- Fixes a flat 55 x 55 mm solar panel to the two supports of a toy car.
- Datum: the middle of the panel's underside.
- Each support offers a flat plastic shelf, 32 mm long from front to rear and 7 mm wide. The shelves lie from 18 to 25 mm to the left and right, and may not be quite level with each other.
- A connector hangs under the panel. It starts 7.75 mm ahead of the datum.
- A child places it once, with no wet glue.
- Load: a 1 N knock on the panel's edge; the 2 N push there that tilts the panel against the friction of its pivots; full sun.
- 20,000 a year.

Two loose strips would be easy to misplace, so both are joined by a band into a single H. Set down once, it covers both shelves: 32 x 7 mm each, 448 mm² in all. Tilting the panel loads it most: 2 N on the edge, 27.5 mm from the middle, is 55 N mm. At the strips' ends that makes 55 / (14 x 32² / 6) = 0.023 N/mm², and under 0.03 with the 2 N itself. This is little for foam tape, so the strips are ample for the push and for a 1 N knock.

I use double-sided PE foam, 1 mm thick. It gives by about 0.2 mm when pressed, which takes up shelves that are not quite level.

The band is 10 mm wide and passes the connector with 2.75 mm to spare. Its backing paper stays on between the supports, where there is nothing to stick to. On the right it runs 1 mm past the panel's edge. The outline is blanked from the roll with a steel-rule die, with 0.5 mm corners.

CAD program (build123d, mm):

```python
"""Tape, x forward and y to the left. It lies on the shelves at z = 0; the panel's underside, the brief's datum, is at z = 1."""

from build123d import *

cross_thick = 3
pillar_sunk = 1
shelf_length = 32
shelf_width = 7
pillar_length = 32
panel_side = 55
tape_width, tape_thick, tape_corner = 10, 1, 0.5  # its paper stays on between the supports
tape_out = 1  # its end stands out under the panel's right edge
upright_in = pillar_length / 2 - pillar_sunk
rail_in = upright_in + cross_thick
shelf_out = rail_in + shelf_width


def tape_corners():
    """The tape's outline, anticlockwise: a strip on each shelf, and a band across the panel that joins them."""
    strip, band, end = shelf_length / 2, tape_width / 2, panel_side / 2 + tape_out
    front = [(band, -end), (band, -shelf_out), (strip, -shelf_out), (strip, -rail_in), (band, -rail_in), (band, rail_in), (strip, rail_in), (strip, shelf_out)]
    return front + [(-x, y) for x, y in reversed(front)]


with BuildPart() as tape:
    with BuildSketch() as outline:
        Polygon(*tape_corners(), align=None)
        fillet(outline.vertices(), tape_corner)
    extrude(amount=tape_thick)

result = tape.part
```
